This piece takes the knocks and scrapes that would otherwise reach the lower front edge of a small quadcopter's nose when it lands; 3,000 are needed a year. It lies flat under a 3 mm nose plate, on two M3 screws 32 mm apart whose 1.65 mm high heads bear on it from below; measured from the midpoint between the screws, the nose plate reaches 14.4 mm forward and 20 mm to each side, and has two lightening windows that run from 1 to 7.5 mm either side of the centre line and up to 8.5 mm forward. The floor is 6 mm below the nose plate, and the screw heads must stay at least 2 mm above it.

The floor sets the thickness: 6 mm less a 1.65 mm head and 2 mm of air leaves 2.35 mm. I take 2 mm sheet, which puts the heads 2.35 mm up.

The piece has to meet an obstacle before the nose plate does, so its outline follows the plate's front and sides but stands about 0.5 mm outside them. The upper edge of that overhang is exposed and gets a 0.5 mm chamfer.

Phenolic laminate is light, cheap to replace and strong enough for a plate that is backed by another one. It is routed from sheet. The nose plate's two windows are repeated, since a solid bumper would only add mass there; a 2 mm bar remains between them. Their tightest corners have a 1 mm radius, which a 2 mm cutter can make. Two 3.2 mm holes take the screws.

The model, in CadQuery:

```python
"""Nose bumper. The nose points to -y, the underside is at z = 0, and the midpoint between the screws is at y = -69.5."""

import cadquery as cq

THIN_T = 2
M3_HOLE = 3.2
EDGE_BREAK = 0.5
NOSE_POST = (16, -69.5)
BUMPER_EDGE = [(7, -82, 1.5), (8.3, -84.5, 1.5), (14.3, -84, 6), (20.5, -74, 12), (20.5, -64.5, 4), (12, -63, 4), (7, -66, 4)]
NOSE_WINDOW = [(1, -78, 1), (7.5, -76, 3), (7.5, -69, 1), (1, -69, 1)]


def outline(points):
    """A face through (x, y, corner radius) points."""
    corners = [p[:2] for p in points]
    sketch = cq.Sketch().polygon(corners + corners[:1])
    for x, y, radius in points:
        if radius:
            sketch.vertices(cq.selectors.NearestToPointSelector((x, y, 0))).fillet(radius).reset()
    return sketch


def flipped(points):
    return [(-x, y, radius) for x, y, radius in points]


def symmetric(half):
    """The whole outline from its half at +x."""
    return half + [p for p in flipped(half)[::-1] if p[0]]


def pair(x, y):
    return [(x, y), (-x, y)]


def plate(edge, thickness):
    """A plate of a symmetric outline, with its upper edge chamfered."""
    return (
        cq.Workplane("XY")
        .placeSketch(outline(symmetric(edge)))
        .extrude(thickness)
        .faces(">Z")
        .edges()
        .chamfer(EDGE_BREAK)
    )


windows = (
    cq.Workplane("XY")
    .placeSketch(outline(NOSE_WINDOW))
    .extrude(THIN_T)
    .mirror("YZ", union=True)
)

result = (
    plate(BUMPER_EDGE, THIN_T)
    .cut(windows)
    .pushPoints(pair(*NOSE_POST))
    .circle(M3_HOLE / 2)
    .cutBlind(THIN_T)
)
```
